A ring burner on a gas stove has a small second flame in its middle. This piece closes the burner's centre post and forms that flame. Heights are from the top of the post.

- The post's top is a machined flat, 17 mm outside with a 12.6 mm gas passage. A shoulder lies 3.5 mm below it.
- The piece stands inside a 60 mm hole in the outer burner cap. Air for both flames rises between them.
- It gives about 0.33 kW of gas, already mixed with air, at 5 to 8 W per mm² of port.
- It lifts off for washing, drops back without care, and seals without a fastener.
- It reaches about 300 °C.
- 200,000 a year.

At 6.6 W/mm², 0.33 kW needs about 50 mm² of port: sixteen holes of 2 mm. They are drilled square to a 45° cone, so the flames lean outward and up, and an indexing jig can reach each one in the same way.

Brass stands the heat and turns quickly from bar, which suits a small round part. The body is 32 mm across, leaving 14 mm all round for air, and 17.5 mm high. A 15 mm bore feeds the ports.

Underneath, a 17.5 mm recess drops over the 17 mm post with a 1.5 mm lead-in, so it finds its place by itself. The recess is 3 mm deep and the shoulder lies 3.5 mm down, so the cap bears only on the post's top. The thick crown helps here: the cap weighs about 75 g, ample to hold it against the slight pressure inside.

The model, in CadQuery:

```python
"""Inner cap; z = 0 is its lower rim, 3 mm below the top of the post."""

import cadquery as cq

SPIGOT_H = 3
POST_D = 17.5
CAP_LEAD = 1.5
INNER_D, INNER_H, INNER_CONE, INNER_BORE = 32, 17.5, ((16, 10), (8.5, 17.5)), (15, 12)
PORT_D = 2
INNER_PORTS = 16

INNER_RECESS = [(POST_D / 2 + CAP_LEAD, 0), (POST_D / 2, CAP_LEAD), (POST_D / 2, SPIGOT_H)]

cap = (
    cq.Workplane("XZ")
    .polyline([(0, SPIGOT_H), *INNER_RECESS[::-1], (INNER_D / 2, 0), *INNER_CONE, (0, INNER_H)])
    .close()
    .revolve(360, (0, 0, 0), (0, 1, 0))
)

bore_d, bore_depth = INNER_BORE
cap = cap.cut(cq.Workplane("XY").circle(bore_d / 2).extrude(bore_depth))

# Places on a cone, a share of the way up it, with z square to it.
low, high = (cq.Vector(r, 0, z) for r, z in INNER_CONE)
slope = high - low
port_plane = cq.Plane(
    origin=low + slope * 0.45,
    xDir=(0, 1, 0),
    normal=slope.cross(cq.Vector(0, -1, 0)),
)
port = cq.Workplane(port_plane).circle(PORT_D / 2).extrude(10, both=True)

for i in range(INNER_PORTS):
    cap = cap.cut(port.rotate((0, 0, 0), (0, 0, 1), 360 * i / INNER_PORTS))

result = cap
```
